Each hollow arm of a toy quadcopter holds a small motor and needs a lid that keeps the motor down. Two per aircraft, 400,000 a year; the other two arms take its mirror image.

Datum: rotor axis and the arm's high rim; x outward, z out of the arm.

- Arm: about 12 mm wide, with 1 mm walls. Its rim drops 2.5 mm toward the root over a 3 mm ramp that starts at x −49.5 on the centreline, skewed 29°.
- Screw bosses: (−9.5, ±6.3) and (−31.7, 0) with tops at z −1.1; (−60.3, 0) at z −3.6. Screws are 1.4 mm, heads 2.7 × 1.2 mm, flush or below.
- Round root: 12 mm across at (−73.5, −6); stays free.
- Pod cap: begins at x −6.1.
- Motor: 8 mm across, x −26 to −10, axis at z −4.1. It lies in half-round cradles in the arm. The gear pushes it toward the lid with about 0.3 N. It loses about 2.5 W at full throttle, which needs a way out.
- Body slot: leaves 1.2 mm above the low rim.

The lid is a 1 mm ABS strip that follows the rim's step, so 0.2 mm stays free in the body's slot. Moulding forms the step, saddle and screw seats in one shot.

A saddle at x −16.8 reaches down to the motor. Its bore is 7.96 mm, slightly under the can, so the can is pinched as the screws pull the lid down. The squeeze is only 0.02 mm on the radius, and moulding scatter of about ±0.05 mm can use it up. A loose can lifts by less than 0.1 mm and then rests on the saddle, so the screwed lid still holds it against the gear's 0.3 N.

The two outer screws can't pass the motor inside the arm, so they sit in lugs beside it. All four seats are sunk by the head's 1.2 mm, with material added below to meet the bosses.

Four slots of 2.3 × 1 mm over the can give about 8 mm² for its heat. Two lips at x −40 drop inside the arm's walls and locate the strip before the screws go in. The edge stands 0.3 mm inside the arm's outline, and a round cut clears the root by 0.25 mm.

The model, in FreeCAD:

```python
"""Arm cover A. The origin is on the rotor axis at the arm's closed face, z out of the arm: the brief's z 0, the high rim, is z 9.2 here."""

import math
import FreeCAD as App
import Part
from FreeCAD import Vector

WALL = 1.0
VENT = 1.0
HEAD_H = 1.2
SCREW_HOLE = 1.6
WELL_D = 3.0
ARM_L = 73.5
ARM_OFFSET = 6
ROOT_R = 6
ROOT = (-ARM_L, -ARM_OFFSET)
ARM_RIM, ARM_STEP, STEP_X, STEP_RUN, STEP_SKEW = 9.2, 2.5, -49.5, 3, 29
ARM_HEEL = [(-50, 5.5, 0), (-70.6, 5.1, 9), (-78.2, -3.2, 0)]
ARM_CROOK = [(-70, -8.6, 0), (-66.4, -5.1, 4), (-50, -5.5, 0)]
ARM_HALF = 6
COVER_END = -6.2
COVER_END_HALF = 7.3
COVER_INSET = 0.3
ARM_PLAN = [(-4, ARM_HALF, 0), (-24, ARM_HALF, 0), *ARM_HEEL, *ARM_CROOK, (-24, -ARM_HALF, 0), (-4, -ARM_HALF, 0)]
LUG, LUG_D, MID_SCREW, ROOT_SCREW = (-9.5, 6.3), 4.6, -31.7, -60.3
ARM_VENT, ARM_VENT_PITCH, ARM_VENT_L = -16.8, (7, 3.6), 2.3
COVER_TOP = ARM_RIM + WALL
LUGS = [(LUG[0], LUG[1]), (LUG[0], -LUG[1])]
MOTOR_D = 8
MOTOR_Z = 5.1


def oblong(x0, x1, y0, y1, z0, z1):
    return Part.makeBox(x1 - x0, y1 - y0, z1 - z0, Vector(x0, y0, z0))


def centred(x, y, length, width, z0, z1):
    return oblong(x - length / 2, x + length / 2, y - width / 2, y + width / 2, z0, z1)


def outline(corners, inset=0):
    """A face through corners (x, y, radius), drawn in by inset."""
    points = [Vector(x, y, 0) for x, y, r in corners]
    way = math.copysign(1, sum(a.cross(b).z for a, b in zip(points, points[1:] + points[:1])))
    bends = []
    for k, point in enumerate(points):
        a = (point - points[k - 1]).normalize()
        b = (points[(k + 1) % len(points)] - point).normalize()
        turn, r = math.atan2(a.cross(b).z, a.dot(b)), corners[k][2]
        here = point + Vector(-a.y - b.y, a.x + b.x, 0) * (way * inset / (1 + a.dot(b)))
        if r:
            r = max(r - inset * way * math.copysign(1, turn), 0.15)
            reach = r * math.tan(abs(turn) / 2)
            middle = here + (b - a).normalize() * (r / math.cos(turn / 2) - r)
            bends.append((here - a * reach, middle, here + b * reach))
        else:
            bends.append((here,))
    edges = []
    for bend, following in zip(bends, bends[1:] + bends[:1]):
        if len(bend) == 3:
            edges.append(Part.Arc(*bend).toShape())
        edges.append(Part.LineSegment(bend[-1], following[0]).toShape())
    return Part.Face(Part.Wire(edges))


def posts(spots, d, z0, z1):
    """Round bosses or cored holes."""
    return [Part.makeCylinder(d / 2, z1 - z0, Vector(x, y, z0)) for x, y in spots]


def slots(spots, length, width, z0, z1):
    """Vents with round ends."""
    half, r = (length - width) / 2, width / 2
    solids = []
    for x, y in spots:
        a, b = Vector(x - half, y - r, z0), Vector(x + half, y - r, z0)
        c, d = Vector(x + half, y + r, z0), Vector(x - half, y + r, z0)
        wire = Part.Wire([
            Part.LineSegment(a, b).toShape(),
            Part.Arc(b, Vector(x + length / 2, y, z0), c).toShape(),
            Part.LineSegment(c, d).toShape(),
            Part.Arc(d, Vector(x - length / 2, y, z0), a).toShape(),
        ])
        solids.append(Part.Face(wire).extrude(Vector(0, 0, z1 - z0)))
    return solids


ARM_SCREWS = [([(MID_SCREW, 0), *LUGS], COVER_TOP - HEAD_H), ([(ROOT_SCREW, 0)], COVER_TOP - ARM_STEP - HEAD_H)]


def above_rim(lift=0):
    """All that lies over the arm's rim, which steps up on a slant to clear the motor."""
    x, high, low = -0.3 * lift, ARM_RIM + lift, ARM_RIM - ARM_STEP + lift
    corners = [(-70, low), (x - STEP_RUN, low), (x, high), (110, high), (110, 60), (-70, 60), (-70, low)]
    profile = Part.Face(Part.makePolygon([Vector(px, -90, pz) for px, pz in corners]))
    solid = profile.extrude(Vector(0, 180, 0))
    solid.rotate(Vector(0, 0, 0), Vector(0, 0, 1), STEP_SKEW)
    solid.translate(Vector(STEP_X, 0, 0))
    return solid


def make_arm_cover_a():
    """The stepped strip that shuts the arm and keeps its motor in the cradle: four vents, two lugs, four sunk screws."""
    cover = outline(ARM_PLAN, COVER_INSET).extrude(Vector(0, 0, COVER_TOP + 1))
    cover = cover.fuse(oblong(LUG[0], 0, -COVER_END_HALF, COVER_END_HALF, 0, COVER_TOP + 1)).removeSplitter()
    cover = cover.cut(oblong(COVER_END, 1, -10, 10, -1, 20))
    cover = cover.cut(posts([ROOT], 2 * ROOT_R + 0.5, -1, 20)[0])
    cover = cover.common(above_rim())
    cover = cover.cut(above_rim(WALL))

    added = []
    for spots, seat in ARM_SCREWS:
        added += posts(spots, LUG_D, seat - 0.9, seat + HEAD_H)
    saddle = centred(ARM_VENT, 0, 1.1, 6.4, MOTOR_Z + 2.4, ARM_RIM + 0.1)  # saddle on the motor
    motor = Part.makeCylinder((MOTOR_D - 0.04) / 2, 2, Vector(ARM_VENT - 1, 0, MOTOR_Z), Vector(1, 0, 0))
    added.append(saddle.cut(motor))
    for y in (-4.25, 4.25):
        added.append(centred(-40, y * 0.93, 8, 0.9, ARM_RIM - 1, ARM_RIM + 0.1))  # locating lips
    for solid in added:
        cover = cover.fuse(solid)
    cover = cover.removeSplitter()

    removed = []
    for spots, seat in ARM_SCREWS:
        removed += posts(spots, WELL_D - 0.1, seat, seat + 2)
        removed += posts(spots, SCREW_HOLE, seat - 1, seat + 1)
    vents = [(ARM_VENT + i * ARM_VENT_PITCH[0] / 2, j * ARM_VENT_PITCH[1] / 2) for i in (-1, 1) for j in (-1, 1)]
    removed += slots(vents, ARM_VENT_L, VENT, ARM_RIM - 0.5, COVER_TOP + 0.5)
    for solid in removed:
        cover = cover.cut(solid)
    return cover


result = make_arm_cover_a()
Part.show(result)
```
